The nut on a gripper's M6 × 1 stainless spindle pushes a slide through a spring. Stations run rearward from the collar's face, at mid grip.

- Spindle: fixed lengthwise, threaded from 15 to 42.2.
- Slide: 2 mm wall from 15.2 to 17.2, with a 10.1 mm hole, 8.5 mm across two flats. It must keep the nut from turning.
- Spring: 14.4 mm outside, 10.8 mm inside, from that wall back to 32.5. It is preloaded to 52 N.
- The nut may gain 3 mm on the slide and must then stop solidly. Going back, it pulls the slide by a wire snap ring, 0.8 mm, for a 10 mm shaft.

The nut travels 7 mm forward and 8.5 mm back. In front it enters a bore as far as station 6.5, 11.2 mm wide from 7.3 back and 10.6 mm ahead of that; behind, a wall stands at 42.5. Thrust 90 N, torque 0.05 N m, 300,000 cycles, greased, damp. Yearly need: 500.

Bronze on a stainless spindle resists seizing and rust, so the nut is turned from phosphor bronze bar and tapped.

The body is 10.6 mm across, inside the spring, with a 14.4 mm flange, 1 mm thick, to push on it. The front is cut to 10 mm with flats 8.4 mm apart, which slide in the wall's hole. The flats end at station 20.2. There the full body meets the wall after exactly 3 mm, so the stop needs no extra piece. A groove, 0.9 mm wide and 9.2 mm across at its bottom, takes the snap ring in front of the wall.

The thread is 11.5 mm long and lies at the rear. Ahead of it a 6.3 mm pocket holds a store of grease. Fully back, the thread must not run onto the spindle's unthreaded neck. So its mouth is countersunk to 7 mm, which leaves 0.7 mm of free spindle thread.

The part in build123d (millimetres):

```python
"""Nut."""

import math
from build123d import *

GIVE = 3
CONE_Z = 15.2
CONE_WALL_END = 17.2
NUT_Z, NUT_R, NUT_BODY, NUT_FLATS, NUT_FLANGE_Z, NUT_END, RING_WIRE = 13.5, 5, 5.3, 8.4, 32.5, 33.5, 0.8
NUT_POCKET_D, NUT_THREAD_Z = 6.3, 21.5  # the pocket holds food-grade grease (NSF H1)
NUT_MOUTH = 0.5  # the countersink keeps the nut's thread clear of the spindle's neck when the nut is fully back
GRIP_D = 14.4
SCREW_D = 6


def eased(points):
    """A profile with its chamfers worked in."""
    out = []
    for k, point in enumerate(points):
        if len(point) == 2:
            out.append(point)
            continue
        for other in (points[k - 1], points[k + 1]):
            share = point[2] / math.dist(point[:2], other[:2])
            out.append((point[0] + share * (other[0] - point[0]), point[1] + share * (other[1] - point[1])))
    return out


def half_section(*profiles):
    """The sketch to revolve: profiles of (radius, station), one after the other."""
    points = [point for profile in profiles for point in eased(profile)]
    with BuildSketch(Plane.XZ) as section:
        with BuildLine():
            Polyline(*[p for p, q in zip(points, points[1:] + points[:1]) if math.dist(p, q) > 1e-6], close=True)
        make_face()
    return section.sketch


def double_d(play=0):
    with BuildSketch() as shape:
        Circle(NUT_R + play)
        Rectangle(3 * NUT_R, NUT_FLATS + 2 * play, mode=Mode.INTERSECT)
        fillet(shape.vertices().filter_by(lambda v: abs(v.Y) > 1), 1.1 + play)
    return shape.sketch


RING_GROOVE_R, RING_GROOVE_W, NUT_FLATS_END = NUT_R - RING_WIRE / 2, 0.9, CONE_WALL_END + GIVE
NUT_OUTSIDE = [(NUT_POCKET_D / 2, NUT_Z), (NUT_BODY, NUT_Z, 0.7), (NUT_BODY, NUT_FLANGE_Z), (GRIP_D / 2, NUT_FLANGE_Z), (GRIP_D / 2, NUT_END), (SCREW_D / 2 + NUT_MOUTH, NUT_END)]
NUT_INSIDE = [(SCREW_D / 2, NUT_END - NUT_MOUTH), (SCREW_D / 2, NUT_THREAD_Z), (NUT_POCKET_D / 2, NUT_THREAD_Z)]

with BuildPart() as nut:
    revolve(half_section(NUT_OUTSIDE, NUT_INSIDE), Axis.Z)
    with BuildSketch(Plane.XY.offset(CONE_Z - RING_WIRE)):  # groove for the snap ring
        Circle(NUT_R + 1)
        Circle(RING_GROOVE_R, mode=Mode.SUBTRACT)
    extrude(amount=RING_GROOVE_W, mode=Mode.SUBTRACT)
    with BuildSketch(Plane.XY.offset(NUT_Z)):  # flats, which key it to the slide
        Circle(NUT_R + 1)
        add(double_d(), mode=Mode.SUBTRACT)
    extrude(amount=NUT_FLATS_END - NUT_Z, mode=Mode.SUBTRACT)

result = nut.part
```
